This cross wall ties together the two sides of a small combat robot and carries its weapon motor. 200 a year.

Datum: front face x = 0, rearward positive; y to the right from the robot's middle; z from mid-height.
- Sides: inner faces at y ±63.3, each with a groove 11.6 mm wide and 1.5 mm deep, and countersunk 4.5 mm holes at x 5.5, z 0 and ±17. Their No. 8 thread-forming screws reach in to y ±50, the shorter ones at z 0 only to ±56.4.
- Covers at z ±25.4, with 3.1 mm holes at x 5.5, y ±23.2.
- Motor mount: foot 8 × 44 mm at x 10, centred on y −43, over a 0.5 mm shim, with M4 threads at z ±17. The belt pulls it forward with 18 N plus pretension.
- Belt: 4 mm wide at y −52, 21.2 mm high overall at the front face. A new one must pass through.
- A plug pair, 8 mm high and 9 g, needs support at x 14 to 34, y 13.5 to 36.7, underside at z 12. A foam pad on the upper cover presses it down.
- Blows and grit from the front; low mass.

The belt passage, the mount's seat and a plug support all belong in one piece, and 200 a year don't repay a mould. I print it in ABS at 60 % infill, front face down, so pockets and groove open upward.

The wall is 11 mm thick and enters both side grooves. Four pockets, 8 mm deep, leave a 3 mm front skin. Two of the ribs between them stand at y ±23.2, where the cover screws need material.

The belt's window is 24.4 mm high and runs from y −56 to the mount's groove, leaving 1.6 mm above and below the belt at the front face. That groove is 1.5 mm deep: it locates the shim and 1 mm of the foot, so the screws only clamp.

The plug ledge sticks up from the print and bends across its layers. It therefore deepens from 2.5 mm at the tip to 8 mm at the root.

CAD program (CadQuery, mm):

```python
"""Front wall. Front face on x = 0."""

import cadquery as cq

FRAME_W = 152
RAIL_T = 12.7
WALL_H = 50.8
WALL_T = 11
BED_EDGE = 0.4  # chamfer on the four edges along z, which enter the side grooves
INNER_W = FRAME_W - 2 * RAIL_T
RAIL_Y = (FRAME_W - RAIL_T) / 2
POCKET_CORNER = 3
HOUSING_DEPTH, PRINT_PLAY = 1.5, 0.3  # the front wall is housed in the rails
FRAME_SCREW_Z = (-17, 17)
MIDDLE_PILOT_DEPTH = 11
FRAME_PILOT = 3.4
FRAME_PILOT_DEPTH = 17
LID_PILOT = 2.3
LID_PILOT_DEPTH = 7
LID_ROWS = 4
LID_Y = [-RAIL_Y + i * 2 * RAIL_Y / (LID_ROWS - 1) for i in range(LID_ROWS)]
BAR_L = 106.7
PULLEY_W = 7
INNER_FLANGE_T = 3.5
OUTER_FLANGE_T = 6.2
ROTOR_L = BAR_L + INNER_FLANGE_T + PULLEY_W + OUTER_FLANGE_T
BAR_Y = (ROTOR_L - BAR_L) / 2
BAR_LEFT = BAR_Y - BAR_L / 2
PULLEY_Y = BAR_LEFT - INNER_FLANGE_T
BELT_Y = PULLEY_Y - PULLEY_W / 2
BELT_WAY_LEFT, BELT_WAY_H = BELT_Y - 4, 24.4  # one window in the front wall, so that a new belt goes in with the rails on
MOTOR_FACE_Y = -44
MOUNT_T = 8
MOUNT_WEB = 3
MOUNT_H = 44
MOUNT_GROOVE = 1
SHIM_T = 0.5
MOUNT_SCREW_Z = 17
MOUNT_SCREW_CLEAR = 4.5
MOUNT_Y = MOTOR_FACE_Y - MOUNT_WEB + MOUNT_T / 2
WALL_POCKET_DEPTH, WALL_POCKET_H = 8, 44
FRONT_POCKETS = [(-36.5, -26.5), (-20, -1), (1, 20), (26.5, 45.5)]  # two of their ribs take the covers' screws
ESC_AT = (-33, 23)
MR60 = (8, 20, 15)
MR60_AT, LEDGE, LEDGE_ROOT = (ESC_AT[0], 28.5, 16), (20, 6, 2.5), 8  # the motor's plug pair lies on a ledge of the front wall, under a foam pad on the upper cover

half = INNER_W / 2 + HOUSING_DEPTH
wall = (
    cq.Workplane("XY")
    .box(WALL_T, 2 * half, WALL_H, centered=(False, True, True))
    .edges("|Z")
    .chamfer(BED_EDGE)
)

for start, end in FRONT_POCKETS:
    pocket = (
        cq.Workplane("YZ", origin=(WALL_T, (start + end) / 2, 0))
        .rect(end - start, WALL_POCKET_H)
        .extrude(-WALL_POCKET_DEPTH)
        .edges("|X")
        .fillet(POCKET_CORNER)
    )
    wall = wall.cut(pocket)

# the ledge bends across its layers, so it deepens toward its root
ledge = (
    cq.Workplane("XZ", origin=(WALL_T, LID_Y[2], MR60_AT[2] - MR60[0] / 2))
    .polyline([(0, 0), (0, -LEDGE_ROOT), (LEDGE[0], -LEDGE[2]), (LEDGE[0], 0)])
    .close()
    .extrude(LEDGE[1] / 2, both=True)
)
wall = wall.union(ledge)

belt_way = (
    cq.Workplane("XY", origin=(0, BELT_WAY_LEFT, 0))
    .box(WALL_T, MOUNT_Y - (MOUNT_T + PRINT_PLAY) / 2 - BELT_WAY_LEFT, BELT_WAY_H, centered=(False, False, True))
    .edges("|X")
    .edges("<Y")
    .fillet(1)
)
wall = wall.cut(belt_way)

# groove that locates the motor mount and its shim
groove = cq.Workplane("XY", origin=(WALL_T, MOUNT_Y, 0)).box(
    2 * (MOUNT_GROOVE + SHIM_T), MOUNT_T + PRINT_PLAY, MOUNT_H + PRINT_PLAY
)
wall = wall.cut(groove)

mount_holes = (
    cq.Workplane("YZ")
    .pushPoints([(MOUNT_Y, side * MOUNT_SCREW_Z) for side in (-1, 1)])
    .circle(MOUNT_SCREW_CLEAR / 2)
    .extrude(WALL_T)
)
wall = wall.cut(mount_holes)

for side in (-1, 1):
    end_face = cq.Workplane("XZ", origin=(WALL_T / 2, side * half, 0))
    frame_pilots = (
        end_face.pushPoints([(0, z) for z in FRAME_SCREW_Z])
        .circle(FRAME_PILOT / 2)
        .extrude(side * FRAME_PILOT_DEPTH)
    )
    middle_pilot = (
        cq.Workplane("XZ", origin=(WALL_T / 2, side * half, 0))
        .circle(FRAME_PILOT / 2)
        .extrude(side * MIDDLE_PILOT_DEPTH)
    )
    lid_pilots = (
        cq.Workplane("XY", origin=(WALL_T / 2, 0, side * WALL_H / 2))
        .pushPoints([(0, y) for y in LID_Y[1:-1]])
        .circle(LID_PILOT / 2)
        .extrude(-side * LID_PILOT_DEPTH)
    )
    wall = wall.cut(frame_pilots).cut(middle_pilot).cut(lid_pilots)

result = wall
```
